A forklift's rear frame rocks by ±2° on a level 90 mm pin, and this part holds the pin's two bushes in that frame. With the part's front end as datum, one frame wall lies from 15 to 35 mm and the other from 260 to 280 mm, both 20 mm thick with 150.6 mm holes, and the rear bush's flange must bear at 290 mm. Each bush is 105 mm outside and 70 mm long with a 130 mm flange; about 33 kN crosses the joint, grit is about, and grease has to reach both bushes from below through an M8 x 1 nipple. The yearly need is 40.

Both bushes must lie on one line, or the pin binds. I therefore turn the part from thick S355 tube with its bore left at 102 mm, and bore it 105 mm right through in one pass once it is welded into the walls, so the two seats share a single cut. The welds lie right over the seats, and would pull a bore that was finished earlier out of round and out of line. The program shows the finished bore.

Outside, the ends are 150 mm across and slip into the walls' holes. Between the walls the tube grows to 158 mm, and its shoulders, 225 mm apart, space the walls while they are welded. The wall of the tube is 22.5 mm at the ends, enough for a weld on the outside and a sound seat inside, and its end faces back most of each bush's flange.

The bushes leave 150 mm free between them. That room holds the grease, and the nipple's hole enters it at mid-length, from underneath. Small chamfers lead the bushes in.

The part in CadQuery (millimetres):

```python
"""Pivot tube. Its front end lies on z = 0, z runs toward the rear, and -y points down."""

import cadquery as cq

PLATE = 20
FRAME_X = 865
BAY_X = 600
REAR_X = FRAME_X - PLATE
PIVOT_BOSS_D = 150
TUBE_D = 158
BOSS_X = 515
BOSS_L = 65
BUSH_D = 105
BUSH_FLANGE_T = 5
TUBE_X = BOSS_X + BOSS_L + BUSH_FLANGE_T
TUBE_L = FRAME_X + 10 - TUBE_X
NIPPLE_D = 8


def turned(*profile):
    """Revolves (diameter, z) points about z."""
    return cq.Workplane("XZ").polyline([(d / 2, z) for d, z in profile]).close().revolve(360, (0, 0), (0, 1))


front, back = BAY_X + PLATE - TUBE_X, REAR_X - TUBE_X  # its shoulders space the beam's walls
tube = turned((BUSH_D + 2, 0), (PIVOT_BOSS_D - 2, 0), (PIVOT_BOSS_D, 1), (PIVOT_BOSS_D, front), (TUBE_D, front), (TUBE_D, back), (PIVOT_BOSS_D, back),
              (PIVOT_BOSS_D, TUBE_L - 1), (PIVOT_BOSS_D - 2, TUBE_L), (BUSH_D + 2, TUBE_L), (BUSH_D, TUBE_L - 1), (BUSH_D, 1))
nipple = cq.Workplane("XZ", origin=(0, 0, TUBE_L / 2)).circle(NIPPLE_D / 2).extrude(TUBE_D)
tube = tube.cut(nipple)  # grease fills the room between the bushes

result = tube
```
